Half of a small gearcase that is also a robot's suspension arm. Positions are (x, z) in mm, forward of the wheel axle and above the floor; levels are distances outboard from the robot's middle.

- Mating half: split at level 132.5, screws at (−21, 21), (−19.5, 53), (62.5, 58.5), (60, 19.5)
- Motor: (51.5, 45.6), face at 126, 10 mm boss, two M2.5 screws 16 apart
- Axle bush: 9 x 6, at (0, 36), from level 122.4
- Gear pins: 2 mm at (44.8, 31.4), 4 mm at (25.1, 42.7)
- Gears begin at level 128.6 on the axle, 128.2 on the 4 mm pin, 129.5 on the 2 mm pin; tip radii are 20.2 on the axle, 18.7 on the 4 mm pin, 13.6 on the 2 mm pin
- Pivot: 4 mm steel pin at (72, 22), free from level 108.3 outward
- Stop above: a rib with its underside at z 62, x −6 to 6, level 127 to 129.5, takes 50 N
- The tyre's side is at level 125; the hub within it is hollow, open to radius 29.7 round the axle from level 119.8 outward

The arm drops 24 degrees and must then stop on a ledge at z 26.25, just ahead of the pivot, and press the 2 mm plunger of the drop switch up into it at x 82, level 123.5. Grease must stay in. 15,000 a year.

Motor, axle and pins must keep their distances under load, so one piece holds them all. Glass-filled PA6 is stiff enough, resists grease, and moulds the seats in one shot.

The wall is 2 mm, from level 126 to 128, which leaves 1 mm to the tyre. The bush presses into an 8.92 mm seat, and the pins into seats 0.02 and 0.03 under their size.

The pivot barrel is 8.5 mm across and reaches in to level 108.3. Only its last 4 mm fits the pin, at 4.2 mm; the rest is cored to 5 mm, so the core pin draws easily. Setting that land far from the mating half limits how far the wheel can lean.

A pad 8 mm wide with its top at z 62 meets the rib directly above the axle, so the 50 N doesn't have to travel along the arm to the pivot. A tail beside the barrel, set at 24 degrees, comes level against the ledge at full drop. There it reaches x 83.2, just past the plunger's edge at 83.

A lip 1 mm high runs round the split inside the other half and keeps the grease in.

The part in CadQuery (millimetres):

```python
"""Left inner case. x runs forward from the axle, -y up from the floor and z outboard from the robot's middle; the right-hand case is built first, with y up, and mirrored."""

import cadquery as cq
from math import acos, atan2, cos, degrees, dist, radians, sin, tan

DRAFT, LEAST_DRAFT, LEAD_IN = 1, 0.6, 0.3
SIDES = (1, -1)  # left, right
SMALL_BOSS_D = 5.5
SMALL_PILOT = 1.8
WHEEL_D = 72
AXLE, PIVOT, DROP = (0, WHEEL_D / 2), (72, 22), 24
STAGES = [(0.5, 10, 53, 0.4), (0.7, 13, 52, 0.3), (1, 13, 39, 0.3)]
SHAFT_BEARINGS = (65, -30, 15)  # direction of each stage from its wheel to its pinion
FIRST_SEAT = 129.3
FIRST_PIN, SECOND_PIN = (2, 14, 127.3), (4, 18, 123.4)  # diameter, length and inner end
CASE_IN = 126
CASE_FLOOR = 128
CASE_SPLIT = 132.5
CASE_WALL = 2
CASE_EARS = [(-21, 21), (-19.5, 53), (62.5, 58.5), (60, 19.5)]
BARREL_D = 8.5
BARREL_IN = 108.3
TAIL_IN = 116
TAIL_L = 11
PIVOT_BORE = 4.2
BARREL_LAND = 4
BUSH_D = 9
BUSH_SEAT = 8.92
INNER_BUSH = 122.4
MOTOR_SCREW_PITCH = 16
STOP_Z = 62


def polar(r, angle, centre=(0, 0)):
    return centre[0] + r * cos(radians(angle)), centre[1] + r * sin(radians(angle))


SPANS = [m * (a + b) / 2 for m, a, b, _ in STAGES]
SECOND = polar(SPANS[2], SHAFT_BEARINGS[2], AXLE)
FIRST = polar(SPANS[1], SHAFT_BEARINGS[1], SECOND)
MOTOR = polar(SPANS[0], SHAFT_BEARINGS[0], FIRST)
MOTOR_ANGLE = SHAFT_BEARINGS[0] - 90
MOTOR_SCREWS = [polar(side * MOTOR_SCREW_PITCH / 2, MOTOR_ANGLE, MOTOR) for side in SIDES]


def flat_sided(near, far, z0, z1):
    """A solid with flat sides between the corners near, at height z0, and far, at z1."""
    near = [cq.Vector(x, y, z0) for x, y in near]
    far = [cq.Vector(x, y, z1) for x, y in far]
    sides = [[near[k - 1], near[k], far[k], far[k - 1]] for k in range(len(near))]
    faces = [cq.Face.makeFromWires(cq.Wire.makePolygon(points, close=True)) for points in [near, far, *sides]]
    return cq.Solid.makeSolid(cq.Shell.makeShell(faces))


def cone(r, z0, z1, taper, angle=360):
    """A cone, or a sector of one, of radius r at z0, standing on the origin."""
    height = abs(z1 - z0)
    radii = [r, r - height * tan(radians(taper))]
    if z1 < z0:
        radii.reverse()
    return cq.Solid.makeCone(*radii, height, angleDegrees=angle)


def rect(x0, x1, y0, y1, z0, z1, taper, origin=(0, 0), angle=0):
    """A drafted block from height z0 to z1, turned about the origin given."""
    t = abs(z1 - z0) * tan(radians(taper))
    near = [(x0, y0), (x1, y0), (x1, y1), (x0, y1)]
    far = [(x0 + t, y0 + t), (x1 - t, y0 + t), (x1 - t, y1 - t), (x0 + t, y1 - t)]
    block = cq.Workplane(obj=flat_sided(near, far, z0, z1))
    return block.rotate((0, 0, 0), (0, 0, 1), angle).translate((*origin, 0))


def discs(d, centres, z0, z1, taper=0):
    """Round bosses or holes from height z0 to z1, narrowing by the taper."""
    places = cq.Workplane("XY", origin=(0, 0, min(z0, z1))).pushPoints(centres)
    if not taper:
        return places.circle(d / 2).extrude(abs(z1 - z0))
    disc = cone(d / 2, z0, z1, taper)
    return places.eachpoint(lambda loc: disc.moved(loc), True)


def belt(circles, z0, z1):
    """A drafted body in the outline of a belt laid round circles (centre, radius), given anticlockwise."""
    pairs = list(zip(circles, [*circles[1:], circles[0]]))
    ways = [degrees(atan2(b[1] - a[1], b[0] - a[0]) - acos((ra - rb) / dist(a, b))) for (a, ra), (b, rb) in pairs]
    narrowing = abs(z1 - z0) * tan(radians(DRAFT))
    near, far, sectors = [], [], []
    for k, (a, ra) in enumerate(circles):
        wrap = (ways[k] - ways[k - 1]) % 360
        near += [polar(ra, ways[k - 1], a), a, polar(ra, ways[k], a)]
        far += [polar(ra - narrowing, ways[k - 1], a), a, polar(ra - narrowing, ways[k], a)]
        place = cq.Location(cq.Vector(*a, min(z0, z1)), cq.Vector(0, 0, 1), ways[k - 1])
        sectors.append(cone(ra, z0, z1, DRAFT, wrap).moved(place))
    return cq.Workplane(obj=flat_sided(near, far, z0, z1).fuse(*sectors).clean())


def bore(d, centre, z0, z1, lead=LEAD_IN):
    """A straight hole with a lead-in at z0."""
    z_lead = z0 + (lead if z1 > z0 else -lead)
    mouth = discs(d + 2 * lead, [centre], z0, z_lead, 45)
    return discs(d, [centre], z_lead, z1).union(mouth)


def tip_radius(stage):
    module, _, large, shift = STAGES[stage]
    return module * (large / 2 + 1 - shift)


def case_plan(inset, z0, z1):
    """The gearcase round all its gears."""
    room = 1 + CASE_WALL - inset
    circles = [
        (AXLE, tip_radius(2) + room),
        (FIRST, tip_radius(0) + room),
        (MOTOR, 12 + room),
        (SECOND, tip_radius(1) + room),
    ]
    return belt(circles, z0, z1)


def make_right_inner_case():
    r = BARREL_D / 2
    web = [(polar(8, -20, FIRST), 8), (PIVOT, r - 0.3), (polar(6, -40, MOTOR), 8)]
    land = BARREL_IN + BARREL_LAND
    return (
        case_plan(0, CASE_SPLIT, CASE_IN)
        .union(discs(SMALL_BOSS_D + 0.5, CASE_EARS, CASE_SPLIT, CASE_IN, DRAFT))
        .union(rect(-4, 4, STOP_Z - 4, STOP_Z, CASE_SPLIT, CASE_IN, LEAST_DRAFT))
        # Pivot barrel on its web, with the tail that ends the drop
        .union(belt(web, CASE_SPLIT, CASE_SPLIT - 3))
        .union(discs(BARREL_D, [PIVOT], CASE_SPLIT, BARREL_IN, LEAST_DRAFT))
        .union(rect(0.5, TAIL_L + 0.3, r - 3.6, r, CASE_SPLIT, TAIL_IN, LEAST_DRAFT, PIVOT, -DROP))
        # Grease lip and the gears' room
        .union(case_plan(1.05, CASE_SPLIT, CASE_SPLIT + 1))
        .cut(case_plan(CASE_WALL, CASE_SPLIT + 1, CASE_FLOOR))
        # Seats of the motor, the bush and the pins; the closed case and its gears shut bush and pins in
        .union(discs(BUSH_D + 4, [AXLE], CASE_IN, INNER_BUSH - 1.9, DRAFT))
        .cut(bore(BUSH_SEAT, AXLE, CASE_FLOOR, INNER_BUSH))
        .cut(discs(6.6, [AXLE], INNER_BUSH, INNER_BUSH - 1.9))
        .union(discs(5.5, [FIRST], CASE_FLOOR, FIRST_SEAT, DRAFT))
        .cut(bore(FIRST_PIN[0] - 0.02, FIRST, FIRST_SEAT, FIRST_PIN[2]))
        .union(discs(6.4, [SECOND], CASE_IN, SECOND_PIN[2] - 1.2, DRAFT))
        .cut(bore(SECOND_PIN[0] - 0.03, SECOND, CASE_FLOOR, SECOND_PIN[2]))
        .cut(bore(10.1, MOTOR, CASE_IN, CASE_FLOOR))
        .cut(discs(2.7, MOTOR_SCREWS, CASE_IN, CASE_FLOOR))
        .cut(discs(SMALL_PILOT, CASE_EARS, CASE_IN, CASE_SPLIT))
        .cut(discs(5, [PIVOT], CASE_SPLIT, land, LEAST_DRAFT))
        .cut(discs(PIVOT_BORE, [PIVOT], BARREL_IN, land))
        .cut(discs(PIVOT_BORE + LEAD_IN, [PIVOT], land, land - LEAD_IN, 30))
    )


result = make_right_inner_case().mirror("XZ")
```
